Behind the spring of a small indoor fibre plug, a flame-retardant body closes the housing, carries the cord's metal crimp post and takes a 44 N pull from it. From its front face, where the spring presses with up to 6.4 N, it fills a socket of 3.5 x 2.8 mm (corners 0.85, flaring 0.5 degrees a side) that ends at 6.3; there, two side lances 1.6 high, with front faces at 0.7 mm and 1.38 from the axis, slope back to the wall at 4.6 and must lock it. Next come a clip 3.15 long with a 3.94 x 3.44 mm bay, a soft boot of 3.8 mm bore from 11.3 on, and the post's 2.4 mm shank from 9.7 to 14.1, grooved to 2.1 mm for 0.8 from 11.5, while a 1.3 mm tube slides along the axis; yearly need is 800,000.

The spring load never lets up, so I want a stiff plastic that creeps little: V-0 PBT with 30% glass. It is moulded round the post, fills its groove and leaves at least 0.65 mm of plastic round the shank. At 44 N the groove's shoulder bears 44 / 1.06 = 42 MPa.

The stem is 3.47 x 2.77 mm and flares like the socket, so the 0.03 mm of play stays the same along its length. A notch in each side has an upright front face for the lance and slopes out behind it. The lances hold the body against both the pull and the spring, so the 0.7 mm of stem ahead of the notch shears at (44 + 6.4) / (2 × 1.6 × 0.7) = 22.5 MPa.

The neck, 3.9 x 3.4 mm and 3.2 long, fits the clip's bay. A collar of 4.47 x 3.7 mm keeps the clip from sliding back and gives the boot a stop. Behind it a 4.4 mm ridge on a 3.8 mm spigot holds the boot; both its flanks slope. The passage is 1.45 mm, clear of the sliding tube.

The model, in CadQuery:

```python
"""Rear body."""

import cadquery as cq

FRAME, FRAME_R = 4.47, 0.4
DRAFT = 0.5
HOLDER_Y = 3.6
FLANGE_L = 1.5
SPRING_L = 5.9
SPRING_Y = HOLDER_Y + FLANGE_L
BODY_Y = SPRING_Y + SPRING_L
HOUSING_L = 17.3
SOCKET_W, SOCKET_H, SOCKET_R = 3.5, 2.8, 0.85
OVERTRAVEL = 0.1  # the rear body goes in so much further to snap
LANCE_Y = 11.7
LANCE_H = 1.6
LANCE_IN = 0.37
HOOP_L = 1.7
LANCE_L = HOUSING_L - HOOP_L - LANCE_Y
BODY_BORE, STEM_PLAY = 1.45, 0.03
STEM_L = HOUSING_L + OVERTRAVEL - BODY_Y
NECK_W, NECK_H, NECK_R, NECK_L, COLLAR_H, COLLAR_L = 3.9, 3.4, 0.1, 3.2, 3.7, 1.7
SPIGOT_D, SPIGOT_L, RIDGE_D, LIP_L = 3.8, 2.8, 4.4, 1.0
COLLAR_Y = BODY_Y + STEM_L + NECK_L
BOOT_Y = COLLAR_Y + COLLAR_L
SHANK_D = 2.4
SHANK_L = 4.4
KEY_AT, KEY_L, KEY_D = 1.8, 0.8, 2.1  # a groove keys the shank in the plastic against pull, a knurl before it against twist
POST_Y = BOOT_Y + SPIGOT_L


def across(y):
    """The workplane across the plug at y; its normal points rearward."""
    return cq.Workplane(cq.Plane(origin=(0, y, 0), xDir=(1, 0, 0), normal=(0, 1, 0)))


def turned(points):
    """Revolve an outline of (diameter, y) about the plug's axis."""
    outline = cq.Workplane("XY").polyline([(d / 2, y) for d, y in points]).close()
    return outline.revolve(360, (0, 0, 0), (0, 1, 0))


def rounded(width, height, radius):
    """A rectangle with rounded corners."""
    return cq.Sketch().rect(width, height).vertices().fillet(radius)


def socket(play=0.0):
    """The outline of the housing's socket at its floor."""
    return rounded(SOCKET_W - play, SOCKET_H - play, SOCKET_R - play / 2)


def on_both_sides(points, height):
    """Extrude an outline of (x, y) and its mirror image about the plug's mid-height."""
    side = cq.Workplane("XY").polyline(points).close().extrude(height / 2, both=True)
    return side.mirror("YZ", union=True)


def groove(y, length, d, root):
    """Outline points of a square groove in the diameter d."""
    return [(d, y), (root, y), (root, y + length), (d, y + length)]


SHANK = [(SHANK_D, 0), *groove(KEY_AT, KEY_L, SHANK_D, KEY_D), (SHANK_D, SHANK_L)]
RIDGE = [(SPIGOT_D, 0), (SPIGOT_D, LIP_L), (RIDGE_D, LIP_L + 0.3), (RIDGE_D, LIP_L + 0.8), (SPIGOT_D, SPIGOT_L)]

spigot, end, catch = BOOT_Y - BODY_Y, POST_Y - BODY_Y, LANCE_Y - BODY_Y

# The stem fills the socket, with the same taper, and has a notch for each lance
stem = across(0).placeSketch(socket(STEM_PLAY)).extrude(STEM_L, taper=-DRAFT)
stem = stem.faces("<Y").edges().chamfer(0.12)
floor = SOCKET_W / 2 - LANCE_IN - STEM_PLAY
stem = stem.cut(
    on_both_sides(
        [(floor, catch), (FRAME / 2, catch), (SOCKET_W / 2 + 0.05, catch + LANCE_L + 0.2)],
        LANCE_H + 0.2,
    )
)

neck = across(STEM_L).placeSketch(rounded(NECK_W, NECK_H, NECK_R)).extrude(NECK_L)
collar = across(STEM_L + NECK_L).placeSketch(rounded(FRAME, COLLAR_H, FRAME_R)).extrude(COLLAR_L)
body = (
    stem.union(neck)
    .union(collar)
    .union(turned([(0, spigot), *[(d, spigot + y) for d, y in RIDGE], (0, end)]))
)

# Fibre passage, and the room of the post that the body is moulded over
body = body.cut(
    turned([(0, 0), (BODY_BORE, 0), (BODY_BORE, end - SHANK_L), *[(d, y + end - SHANK_L) for d, y in SHANK], (0, end)])
)

result = body
```
